Under each half of a motorcycle carrier's track, a cross member is clamped by two upright M10 bolts, 152 mm apart, one through the centre of each 25 mm wide rail. It has two jobs. Bikes roll along between the rails, so a wheel can put 1,112 N on it midway between the bolts. It also reaches out behind the track to carry one rail of the stored ramp, which lies 31.5 to 56.5 mm beyond the track's outer face and needs a rubber cap under it. Below, each bolt has a spring washer 18.1 mm across that must sit flat. The carrier is used in rain and salt, and 8,000 of these are needed yearly.

The wheel decides the section. Midway between the bolts it gives 1,112 x 152 / 4 = 42 N m. Steel angle, 25 x 25 x 3 mm with one leg flat on top and the other down, has a modulus of about 465 mm³ and sees 91 MPa, so S235 is enough. A 25 x 5 mm flat bar would see about 400 MPa.

The angle is 255 mm long. It projects 76 mm behind the track, so the ramp's rail lies wholly on it, with 19.5 mm to spare at the tip for the cap. At the other end it stops 14.5 mm past the bolt.

The 11 mm holes are 15 mm from the angle's corner. That keeps the spring washer's edge about 3 mm clear of the upright leg. The piece is sawn, drilled, tumbled to take off the burrs, and powder coated.

The part in FreeCAD (millimetres):

```python
"""Ramp support, drawn from its tip behind the track (x = 0) with the drilled leg upright.

On the carrier the drilled leg lies flat on top and the other points down.
"""

import FreeCAD as App
import Part
from FreeCAD import Vector

ANGLE, ANGLE_WALL = 25, 3  # without the rolled root radius
RAIL_W = 25
M10_HOLE = 11
TRACK_GAP = 127
TRACK_W = TRACK_GAP + 2 * RAIL_W
RAIL_X = (TRACK_GAP + RAIL_W) / 2
SUPPORT_LENGTH, SUPPORT_OUT, SUPPORT_GAUGE = 255, 76, 15
SUPPORT_TIP = -TRACK_W / 2 - SUPPORT_OUT
SUPPORT_HOLES = [x - SUPPORT_TIP for x in (-RAIL_X, RAIL_X)]


def angle_bar(length):
    profile = Part.makePolygon([
        Vector(0, 0, 0),
        Vector(0, ANGLE, 0),
        Vector(0, ANGLE, ANGLE_WALL),
        Vector(0, ANGLE_WALL, ANGLE_WALL),
        Vector(0, ANGLE_WALL, ANGLE),
        Vector(0, 0, ANGLE),
        Vector(0, 0, 0),
    ])
    return Part.Face(profile).extrude(Vector(length, 0, 0))


holes = [
    Part.makeCylinder(M10_HOLE / 2, ANGLE_WALL + 2, Vector(x, -1, SUPPORT_GAUGE), Vector(0, 1, 0))
    for x in SUPPORT_HOLES
]
support = angle_bar(SUPPORT_LENGTH).cut(holes)

result = support
Part.show(result)
```
